- Holds eight sprung contacts at their exact places on a circuit board, through soldering and in use.
- Datum: x from the jack's face, y from its middle, z from the nose's underside, in mm.
- Board: top at z 1.4, 1.0 thick, front edge at x 13.7, two free holes of 1.1 diameter at x 14.8, y ±5. Nothing may stand out below it.
- Ahead of the board lies the housing's sill, up to x 13.5, with its top at z 1.35.
- Contact legs, 0.65 wide and 0.35 thick, come from the front and turn down into the board with a 0.7 inside radius. Tail centres and leg undersides:
  - x 14.8, z 2.25: y −2.55, 0.51, 3.57
  - x 16.0, z 2.59: y −1.53, 1.53
  - x 17.2, z 2.92: y −3.57, −0.51, 2.55
- All contacts are pressed in from above as one set.
- Each is pushed down with up to 1.8 N at x 7.8. The legs need to stay free ahead of x 12.5.
- Room: 11.6 wide between neighbouring terminals, up to z 5.
- V-0; 1,000,000 a year.

Everything enters from above, so every feature can lie along one direction: a straight-pull moulding in PC-ABS V0, with no slides.

Each contact gets a groove whose floor lies at its own leg's level, and a slot through the body for its tail. The grooves are 0.61 mm wide for a 0.65 mm leg, so they grip it by 0.04 mm until the solder sets. At a pitch of 1.02 mm that leaves walls of 0.41 mm between them. The deepest grooves keep 0.85 mm of floor.

The body starts at x 12.5, which leaves the legs free to bend in front of it, and its front edge takes the downward push. That edge stands 1.2 mm out past the board, over the housing's sill, which bears it after 0.05 mm of give. It is 1.9 mm high, enough to sink the highest leg just below the top.

Two pegs of 1.18 mm press into the 1.1 mm holes. They are 0.9 mm long, so they stay inside the board's thickness, and chamfered to start easily.

The part in CadQuery (millimetres):

```python
"""Contact holder."""

from math import cos, radians, tan
import cadquery as cq

PLAY = 0.05
WAYS, PITCH = 8, 1.02
COMB_END = 12
BOARD_T = 1
BOARD_Z = 0.4
TAIL_LEAD = 0.15
HOLDER_X, HOLDER_END, HOLDER_W, HOLDER_T, GROOVE_GRIP = 12.5, 18.4, 11.2, 1.9, 0.04  # the legs are pressed into its grooves
PEG_D, PEG_L, PEG_X, PEG_Y = 1.18, 0.9, 14.8, 5  # pressed into the board
STRIP_T = 0.35
LEG_W = 0.65
TAIL_R = 0.7
HAIRPIN_X = 3
TIP_Z = 8.2
ARM_ANGLE = 22
CONTACT = {"Short": (1.1, PITCH, 14.8), "Straight": (0.9, 0, 16), "Long": (0.7, -PITCH, 17.2)}
KINDS = ("Short", "Long", "Straight", "Short", "Long", "Straight", "Short", "Long")  # contacts 1 to 8
BOARD_TOP = BOARD_Z + BOARD_T
WAY_Y = [(k - (WAYS - 1) / 2) * PITCH for k in range(WAYS)]  # contacts 1 to 8
TAILS = [(CONTACT[kind][2], y + CONTACT[kind][1]) for kind, y in zip(KINDS, WAY_Y)]
PEGS = [(PEG_X, -PEG_Y), (PEG_X, PEG_Y)]


def hairpin(kind):
    """The centre (x, z) of a contact's hairpin, and the z of its leg's underside. All arms lie on one line."""
    r = CONTACT[kind][0] + STRIP_T / 2
    x = HAIRPIN_X + r
    z = TIP_Z - (COMB_END - x) * tan(radians(ARM_ANGLE)) - r / cos(radians(ARM_ANGLE))
    return x, z, z - r - STRIP_T / 2


holder = cq.Workplane("XY", origin=(HOLDER_X, 0, BOARD_TOP)).box(
    HOLDER_END - HOLDER_X, HOLDER_W, HOLDER_T, centered=(False, True, False)
)

# for each contact a groove at its leg's level, and a slot for its tail
for kind, (x, y) in zip(KINDS, TAILS):
    leg_z = hairpin(kind)[2]
    top = BOARD_TOP + HOLDER_T
    slot_start, slot_end = x - STRIP_T / 2 - TAIL_R, x + STRIP_T / 2 + PLAY
    groove = (
        cq.Workplane("XZ", origin=(0, y, 0))
        .polyline([
            (HOLDER_X, leg_z),
            (slot_start, leg_z),
            (slot_start, BOARD_TOP),
            (slot_end, BOARD_TOP),
            (slot_end, top),
            (HOLDER_X, top),
        ])
        .close()
        .extrude((LEG_W - GROOVE_GRIP) / 2, both=True)
    )
    holder = holder.cut(groove)

pegs = (
    cq.Workplane("XY", origin=(0, 0, BOARD_TOP))
    .pushPoints(PEGS)
    .circle(PEG_D / 2)
    .extrude(-PEG_L)
    .faces("<Z")
    .edges()
    .chamfer(TAIL_LEAD)
)

result = holder.union(pegs)
```
